The fingertip of a wooden mechanical hand consists of two outer plates with a filling between them. Two links end inside the tip, and the filling must leave them free to turn. This part is one half of the filling; two lie side by side.

Measured from the tip's joint, x toward the end of the finger and y toward the gripping side:
- link ends of 4.75 mm radius turn about (0, 0) and (8.5, 3.5);
- two pegs, 4 mm along x and 3 mm across, pass through at (18, 2) and (33.5, 2), and must hold the part firmly;
- the outer plates end at x = 41, with their gripping face at y = 7.5 and their back between y = -5.2 and -1;
- the outer plates are 6.6 mm apart, for both halves together.

The grip presses with up to 5 N at the end of the tip. We need 12,000 a year.

The part fills the front of the tip and stops short of the links. Two layers of 3 mm birch plywood take 6 of the 6.6 mm, so each half can lie against its own outer plate. It is laser-cut, with the grain along the finger.

The rear edge decides whether the finger moves. It runs straight at x = 13.5 as far as y = 2, then leans forward to x = 15 at the gripping face. That leaves 0.47 mm to the nearer link end; a straight edge at 13.5 would leave 0.25.

From there the outline follows the outer plates to x = 41, so an object meets a face four layers wide. The peg holes are 3.8 x 2.9 mm, a press fit. They leave at least 2.1 mm of wood behind the rear peg and 5.6 mm in front of the other, where the grip presses.

The part in build123d (millimetres):

```python
"""Short tip core."""

from build123d import *

T = 3
GRIP, FACE_GRIP = 0.2, 0.1      # a mortise is this much smaller than its tab or peg: between the cut edges, and across the sheet
PEG_W = 4
TIP_HEEL, TIP_PEG, TIP_END_PEG, TIP_FACE, TIP_MIDDLE = 13.5, 18, 7.5, 7.5, 2
TIP_SHORT = 41
TIP_THUMB = 33
THUMB_NOSE = 5


def outline(*corners, mode=Mode.ADD):
    """A polygon; a third number rounds that corner."""
    with BuildSketch(mode=Mode.PRIVATE) as shape:
        Polygon(*[c[:2] for c in corners], align=None)
        for x, y, *radius in corners:
            if radius:
                fillet(shape.vertices().sort_by_distance((x, y, 0))[0], radius[0])
    add(shape.sketch, mode=mode)


def window(*corners):
    outline(*corners, mode=Mode.SUBTRACT)


def mortises(*centres, length=T, angle=0, thickness=T):
    """Tight holes for pegs and tabs."""
    with Locations(*centres):
        Rectangle(length - GRIP, thickness - FACE_GRIP, rotation=angle, mode=Mode.SUBTRACT)


def tip_outline(length, lift):
    """A fingertip, from its back round to its gripping side."""
    back, face = (-1, TIP_FACE) if length > TIP_THUMB else (-4, THUMB_NOSE)
    corners = (0.6 * length, -5.2, 40), (length, back, 3), (length, face, 3), (TIP_HEEL + 1.5, TIP_FACE), (3, TIP_FACE, 6), (-5, 3, 3)
    outline((-5, -4.8, 4), *[(x, y + lift, *r) for x, y, *r in corners])


def pad_pegs(length, lift=0):
    return (TIP_PEG, TIP_MIDDLE + lift), (length - TIP_END_PEG, TIP_MIDDLE + lift)


length = TIP_SHORT
lift = 0

with BuildPart() as part:
    with BuildSketch():
        tip_outline(length, lift)
        # room for the ends of link and stay
        window((-6, -6), (TIP_HEEL, -6), (TIP_HEEL, TIP_MIDDLE + lift), (TIP_HEEL + 1.5, TIP_FACE + lift), (-6, TIP_FACE + lift + 1))
        mortises(*pad_pegs(length, lift), length=PEG_W)
    extrude(amount=T / 2, both=True)

result = part.part
```
